Please design the front cover of a robot's cast base. It hides a motor and its plugs, keeps chips and coolant off them, and comes off whenever the motor is changed. We need 3,000 a year.

Datum: the robot's upright axis at floor level, x forward, y left, z up.
- Motor and plugs fill x 35 to 165, y -118 to 65, z 29 to 201.
- The foot is 16 thick and has a gap 108 wide at the front, centred on y = 0, which the cover must close.
- M4 tapped holes: two in posts facing forward at x = 166.5, y = ±75, z = 26; two in a ledge facing left at y = 148, x = 36, z = 66 and 154.
- On the right, a drum of radius 96 about x = 66, z = 228 reaches inward to y = -124, then narrows to a radius of 50 at y = -114. Clear it.
- A casting lug reaches x = 156 within y ±38, above z = 205. The deck under it reaches x = 162 within y ±62, up to z = 210, and slopes back from there to x = 151 at z = 214. Clear both.
- The casting is open round the motor. On the left, the opening's edge runs through x, z = (54, 16), (5, 88), (8, 146) and (46, 184). On the right it stands at x = 106. Its top is at z = 184, and the casting's front above that reaches x = 143.4. Clear these edges.
- Outside, lifting eyes 45 across and 45 high stand on the foot at x = 124, y = ±160, and anchors with washers 30 across at x = 149, y = ±149. Clear them too.

The only load is handling and the odd knock.

The cover carries nothing, but it must wrap round a motor, a drum and a lug. A moulded ABS shell does that in one piece, and 3,000 a year pays for the mould. The wall is 3 mm.

Flat facets with 5 mm rounded creases form the outside. The front leans outward toward the top. The side walls close in toward the front, so the shell draws along x.

The long edges of the left wall lean by 3° or more, because the mould's halves shut along them and would scrape on an edge that ran straight along the draw.

Between y = -53 and 53 the skirt reaches down to about 1.3 mm above the floor and fills the gap in the foot with 1 mm to spare each side. Elsewhere it ends 1 mm or more above the foot. The right wall is cut away round the drum, and the top is notched for the lug.

Four M4 screws hold it. The two front heads sit in shallow seats. The two side holes are drilled after moulding, which saves slides.

The cover doesn't come straight off: its left wall would run into the front left lifting eye and the anchor beside it. Unscrew that eye first. Then pull the cover 20 mm forward, shift it 4 mm to the left, lift it 20 mm and draw it off over the anchor. This clears an anchor that stands up to 20 mm above the foot.

The part in CadQuery (millimetres):

```python
"""Base cover."""

import cadquery as cq

CLEARANCE = {3: 3.4, 4: 4.5, 5: 5.5, 6: 6.6, 8: 9, 10: 11, 12: 13.5}

FOOT_THICK = 16
SERVO_WAY = 108  # the foot is open to the front, so that the J1 servo slides out with the base anchored; the cover closes the gap
BASE_SIDE = 150
BASE_FRONT = 143
BROW = 184
DRUM = (66, 228)
DRUM_RADIUS = 96
COVER_WALL = 3
BASE_COVER_EDGE = [(100, FOOT_THICK + 2), (55, FOOT_THICK + 4.5), (6, 88), (9.5, 145), (45, BROW - 5), (114, BROW - 1.2)]  # of its left wall; the long edges lean 3 degrees, as the mould's halves shut along them
BASE_COVER_FACETS = [((196, 0, 205), (1, 0, -0.14)), ((196, 0, 205), (0.3, 0, 1)), ((196, 80, 205), (0.64, 0.77, -0.055)),
                     ((0, BASE_SIDE + 1.7, 0), (0.01, 1, 0)), ((110, -146, 205), (0.04, -1, -0.08))]
BASE_COVER_SCREWS = [(36, 154), (36, 66)]  # (x, z)
BASE_COVER_FRONT_SCREWS = [(-75, 26), (75, 26)]  # (y, z)
FRONT_SCREW_FACE = 166.5


def faceted(facets, inset, box, radius):
    """What lies behind all facets (point, normal), inset by a wall, with its creases rounded."""
    size = [b - a for a, b in zip(*box)]
    block = cq.Workplane("XY", origin=box[0]).box(*size, centered=False)
    for point, normal in facets:
        out = cq.Vector(*normal).normalized()
        block = block.cut(cq.Workplane(obj=cq.Solid.makeCylinder(1000, 1000, cq.Vector(*point) - out * inset, out)))
    return block.edges("not(<X or <Z)").fillet(radius)


def front_cones(x, r1, r2):
    """Cones that widen forward from x, round the axes of the front screws."""
    cones = cq.Workplane("XY")
    for y, z in BASE_COVER_FRONT_SCREWS:
        cones = cones.add(cq.Solid.makeCone(r1, r2, 10, cq.Vector(x, y, z), cq.Vector(1, 0, 0)))
    return cones.combine()


def base_cover_form():
    """The cover's outside, with the seats of its two front screws."""
    form = faceted(BASE_COVER_FACETS, 0, ((6, -200, -10), (250, 200, 300)), 5)
    return form.cut(front_cones(FRONT_SCREW_FACE + COVER_WALL, 5, 6))


room = faceted(BASE_COVER_FACETS, COVER_WALL, ((0, -200, -5), (250, 200, 300)), 2)
room = room.cut(front_cones(FRONT_SCREW_FACE, 7.5, 8.5))

cover = base_cover_form().cut(room)

seam = [*BASE_COVER_EDGE, (BASE_FRONT + 2, BROW - 1), (BASE_FRONT + 2, 310), (0, 310), (0, -15), (260, -15)]
half_way = SERVO_WAY / 2 - 1
cover = cover.cut(
    cq.Workplane("XZ")
    .polyline([*seam, (260, 3), (150, 1), (150, FOOT_THICK + 1)])
    .close()
    .extrude(half_way, both=True)
)
for side in (-1, 1):
    cover = cover.cut(
        cq.Workplane("XZ", origin=(0, side * half_way, 0))
        .polyline([*seam, (260, FOOT_THICK + 1)])
        .close()
        .extrude(-side * (200 - half_way))
    )

cover = cover.cut(cq.Workplane("XY", origin=(0, -200, -5)).box(108, 200, 315, centered=False))
cover = cover.cut(
    cq.Workplane("XZ", origin=(0, -116, 0))
    .polyline([(0, 120), (110, 134), (150, 172), (DRUM[0] + DRUM_RADIUS + 2, 204), (DRUM[0] + DRUM_RADIUS + 2, 310), (0, 310)])
    .close()
    .extrude(84)
)
cover = cover.cut(
    cq.Workplane("XY", origin=(0, 0, 200))
    .polyline([(158, 40), (100, 43), (100, -43), (158, -40)])
    .close()
    .extrude(110)
)

cover = cover.cut(
    cq.Workplane("YZ", origin=(FRONT_SCREW_FACE, 0, 0))
    .pushPoints(BASE_COVER_FRONT_SCREWS)
    .circle(CLEARANCE[4] / 2)
    .extrude(COVER_WALL + 0.5)
)
cover = cover.cut(
    cq.Workplane("XZ", origin=(0, BASE_SIDE - 2, 0))
    .pushPoints(BASE_COVER_SCREWS)
    .circle(CLEARANCE[4] / 2)
    .extrude(-3.9)
)

result = cover
```
